- Keeps reagent bottles in known places on a robot's deck while it drives and while its gripper sets them down.
- Bottles: 62 mm in diameter, 177 mm high, about 0.45 kg full. At least 12. They stand on a mat, not on this part.
- Datum: the part's centre. Four posts at (±206, ±136) mm hold it, their tops 34 mm above the mat, with M5 screws from above.
- Room on the deck: 480 × 320 mm.
- The gripper comes from above. Open, it reaches 43 mm to each side of the bottle's axis at the height of the caps, which are 27 mm in diameter.
- Braking at up to 2.6 m/s² pushes each bottle with 1.2 N.
- Staff should see spills beneath it. Wiped daily.
- 150 a year.

Spills must show through and the forces are tiny, so a clear acrylic sheet serves, 8 mm thick and 440 × 300 mm. It is routed on a machining centre, which makes the pockets and their lead-ins in one holding.

Fifteen pockets in five columns and three rows fit the room. Each is 64 mm across, which gives the bottle 1 mm of play all round, and opens to 68 mm at the top so that a slightly misplaced bottle finds its way in.

The pitch is 80 × 88 mm. From a bottle's axis to the next cap there are at least 80 − 13.5 = 66.5 mm, more than the open gripper's 43. Between two mouths 12 mm of sheet remain.

The plate surrounds the bottles from 34 to 42 mm above their base. Solvents can craze acrylic, so they must be wiped off at once.

The model, in FreeCAD:

```python
"""Bottle tray."""

import FreeCAD as App
import Part
from FreeCAD import Vector


def corners(x, y):
    return [(-x, -y), (x, -y), (x, y), (-x, y)]


BOTTLE_D = 62
TRAY_W = 440
TRAY_L = 300
TRAY_T = 8
TRAY_PITCH = (80, 88)
TRAY_COUNT = (5, 3)
TRAY_R, POCKET_D, POCKET_LEAD = 14, BOTTLE_D + 2, 2
TRAY_POSTS = corners(TRAY_W / 2 - TRAY_R, TRAY_L / 2 - TRAY_R)
CLEAR = {2: 2.4, 2.5: 2.9, 3: 3.4, 4: 4.5, 5: 5.5, 6: 6.6, 8: 9}

TRAY_POCKETS = [(TRAY_PITCH[0] * (i - (TRAY_COUNT[0] - 1) / 2), TRAY_PITCH[1] * (k - (TRAY_COUNT[1] - 1) / 2)) for k in range(TRAY_COUNT[1]) for i in range(TRAY_COUNT[0])]


def make_pocket(x, y):
    """The cutter of a bottle pocket, with its lead-in at the top."""
    r = POCKET_D / 2
    z = TRAY_T - POCKET_LEAD
    lead = POCKET_LEAD + 0.01
    bore = Part.makeCylinder(r, z + 0.01, Vector(x, y, -0.01))
    return bore.fuse(Part.makeCone(r, r + lead, lead, Vector(x, y, z)))


def make_tray():
    tray = Part.makeBox(TRAY_W, TRAY_L, TRAY_T, Vector(-TRAY_W / 2, -TRAY_L / 2, 0))
    tray = tray.makeFillet(TRAY_R, [e for e in tray.Edges if e.BoundBox.ZLength > TRAY_T / 2])
    holes = [Part.makeCylinder(CLEAR[5] / 2, TRAY_T + 0.02, Vector(x, y, -0.01)) for x, y in TRAY_POSTS]
    pockets = [make_pocket(x, y) for x, y in TRAY_POCKETS]
    return tray.cut(holes + pockets).removeSplitter()


result = make_tray()
Part.show(result)
```
